A truck's rear cover has a service opening near each back corner. We need a lid for it that one person can take off without tools and that does not swing when loosened a little. Distances run from the cover's sharp outer corner, heights from the lock's centre.

- The cover turns through 68° at the corner, with an outer radius of 31.
- Opening, on the rear face: 410 high, 64 wide, its middle 76.5 from the corner.
- Lock: one M8 hand screw on the side face, 44 from the corner. The frame behind takes its thread.
- The lid should also hide two ground welds, 10 across, on the side face, 48 from the corner at heights of ±215.
- The cover's own edges are at −275 and +276.
- Indoor use, 400 a year.

With only one screw allowed, the shape has to stop the lid from turning. It therefore wraps round the corner. The bend, rolled to the cover's own 31 mm radius, lies against it over the full height and leaves the lid no way to pivot about the lock.

The side flank reaches 66 mm from the corner, past the lock and both welds. The rear flank reaches 124, which covers the opening with 15 mm to spare. At 470 high the lid overlaps the opening by 30 mm at top and bottom, hides the welds and stays 40 mm inside the cover's edges.

DC01 sheet, 2 mm thick, is stiff enough once it is bent, and light to lift away. It is laser-cut with one 9 mm hole, rolled and coated. The hole is at mid-height, so the same piece turned over fits the other corner.

The part in build123d (millimetres):

```python
"""Corner hatch, drawn for the left corner.

x runs toward the truck's tail, y to its right from the middle, z up from the lock's centre.
The cover's sharp outer corner, the brief's datum, lies at x = 1287.9, y = -483.
"""

import math
from build123d import *

CLEAR = {3: 3.4, 4: 4.5, 5: 5.5, 6: 6.6, 8: 9, 10: 11, 12: 13.5, 16: 17.5, 20: 22}
SHEET = 3
EDGE_BREAK = 0.3  # pieces too long to tumble have the cut edges that a hand meets brushed round; drawn as a chamfer


def polar(r, degrees, centre=(0, 0)):
    return centre[0] + r * math.cos(math.radians(degrees)), centre[1] + r * math.sin(math.radians(degrees))


HALF = 480
TAIL_X, TAIL_R, TAIL_ANGLE, CORNER_R = 1417, 800, 22, 28  # the bowed tail
HATCH_X, HATCH_H, HATCH_WRAP, HATCH_T = 1222, 470, 125, 2
LOCK_X = 1244


def outline(*corners, mode=Mode.ADD):
    """A closed outline in the open sketch; a third number rounds that corner."""
    points, edges, stops = [Vector(c[0], c[1]) for c in corners], [], []
    for k, corner in enumerate(corners):
        here, r = points[k], corner[2] if len(corner) > 2 else 0
        a, b = (points[k - 1] - here).normalized(), (points[(k + 1) % len(points)] - here).normalized()
        half = math.radians(a.get_angle(b)) / 2
        reach = r / math.tan(half) if r else 0
        stops.append((here + a * reach, here + b * reach, here + (a + b).normalized() * (r / math.sin(half) - r) if r else None))
    for k, (start, end, crown) in enumerate(stops):
        if (start - stops[k - 1][1]).length > 1e-6:
            edges.append(Edge.make_line(stops[k - 1][1], start))
        if crown is not None:
            edges.append(Edge.make_three_point_arc(start, crown, end))
    add(Face(Wire(edges)), mode=mode)


def shifted(points, by):
    """The line through these points, moved to its left."""
    ways = [(Vector(*b) - Vector(*a)).normalized() for a, b in zip(points, points[1:])]
    lefts = [Vector(-w.Y, w.X) for w in (ways[0], *ways, ways[-1])]
    return [tuple(Vector(*p) + (a + b) * by / (1 + a.dot(b)))[:2] for p, a, b in zip(points, lefts, lefts[1:])]


def band(points, t, *radii):
    """The section of a bent sheet: its outer face turns left through the points, with these inner radii."""
    inner = shifted(points, t)
    radii = radii if len(radii) > 1 else radii * (len(points) - 2)
    outline(points[0], *[(*p, r + t) for p, r in zip(points[1:], radii)], points[-1], inner[-1], *[(*p, r) for p, r in zip(inner[1:], radii)][::-1], inner[0])


def spot(point, way, x=None):
    return Plane(point, x_dir=x, z_dir=way).location


def spots(points, way):
    return [spot(p, way) for p in points]


def bosses(points, way, d, height, mode=Mode.ADD):
    with Locations(*spots(points, way)):
        Cylinder(d / 2, height, align=(Align.CENTER, Align.CENTER, Align.MIN), mode=mode)


def holes(points, way, d, depth):
    """Holes into a face that looks along way."""
    bosses(points, -Vector(way), d, depth, Mode.SUBTRACT)


def break_edges(part, t, size):
    """Chamfers the outline, the cut-outs and the holes from 30 across of a sheet t thick, on both of its faces."""
    skin = [face for face in part.faces() if 2 * face.area > t * sum(edge.length for edge in face.edges())]
    edges = [edge for face in skin for edge in face.edges()]
    if size:
        chamfer([edge for edge in edges if edges.count(edge) == 1 and not (edge.is_closed and edge.radius < 15)], size)


def across(side):
    return (0, side, 0)


def tail(x, inset=0):
    """The body's plan from x backwards: side, corner, crown of the tail, corner, side."""
    half, angle = HALF - inset, math.radians(TAIL_ANGLE)
    crown = TAIL_X - TAIL_R + (TAIL_R - inset) / math.cos(angle)
    corner = crown - half * math.tan(angle)
    return [(x, -half), (corner, -half), (crown, 0), (corner, half), (x, half)]


edge = EDGE_BREAK

start, corner, *_ = tail(HATCH_X, -SHEET - HATCH_T)
with BuildPart() as part:
    with BuildSketch():
        band([start, corner, polar(HATCH_WRAP, 90 - TAIL_ANGLE, corner)], HATCH_T, CORNER_R + SHEET)
    extrude(amount=HATCH_H / 2, both=True)
    holes([(LOCK_X, start[1], 0)], across(-1), CLEAR[8], HATCH_T)
    break_edges(part, HATCH_T, edge)

result = part.part
```
